The folded wall of a vacuum hose ends in a straight cuff of 304L, only 0.2 mm thick, which is to be welded at its edge inside a stiff neck with a 99.4 mm bore. We need 2,000 parts a year that make this cuff round, press it against the neck without a gap and keep the seam from flexing, in use at up to 150 °C and in bakes at 200 °C. The cuff's bore is formed between 98.8 and 99.0 mm; from its edge, the neck covers it for 3 mm, and at 3.8 mm the wall turns outwards into the first fold, which must stay free. Once the part is in the cuff, the neck is warmed to 150 °C, slips over both and shrinks tight. Gas flows through the middle, where at least 85 mm must remain open.

A thin ring inside the cuff backs it all round. It is 304L, so that it can melt into the same seam as the cuff and neck.

The outside is 99.08 mm. With two plies of 0.2 mm that makes 99.48 mm, 0.08 mm tight in the neck. The warmed neck's bore is about 0.22 mm wider, so it slips over without scraping the cuff. At these nominal sizes, even if the neck didn't give at all, the hoop stress would be about 0.08 / 99.4 × 193,000 = 155 MPa, below the cold yield of about 170 MPa. In a bake at 200 °C, where the yield falls to about 120 MPa, the ring may yield slightly, but it keeps most of its grip, about 120 / 155 = 77%.

The full diameter runs for 3 mm, as far as the neck covers the cuff. One more millimetre tapers at 15 degrees to 98.54 mm. This tip enters even the smallest cuff with 0.26 mm to spare, and stays clear of the first fold. The other end is left square as the weld edge.

The bore is 97.5 mm, which leaves a 0.79 mm wall and an open passage. The ring is turned on the end of stock tube and parted off in one chucking.

The part in CadQuery (millimetres):

```python
"""Support ring."""

from math import radians, tan
import cadquery as cq

BREAK = 0.3  # on the bore's edge at the tapered end; the welded end stays square
BELLOWS_BORE = 99
RING_BORE, RING_L = 97.5, 4
RING_TIGHT = 0.08  # ring and ply in the neck's bore; the cuff is formed up to 0.2 small, and the ring sizes it
RING_LEAD, RING_LEAD_ANGLE = 1, 15
RING_D = BELLOWS_BORE + RING_TIGHT
RING_TIP_D = RING_D - 2 * RING_LEAD * tan(radians(RING_LEAD_ANGLE))


bore, seat, tip = RING_BORE / 2, RING_D / 2, RING_TIP_D / 2
ring = (
    cq.Workplane("XZ")
    .polyline([
        (bore, 0),
        (seat, 0),
        (seat, RING_L - RING_LEAD),
        (tip, RING_L),
        (bore + BREAK, RING_L),
        (bore, RING_L - BREAK),
    ])
    .close()
    .revolve(360, (0, 0, 0), (0, 1, 0))
)

result = ring
```
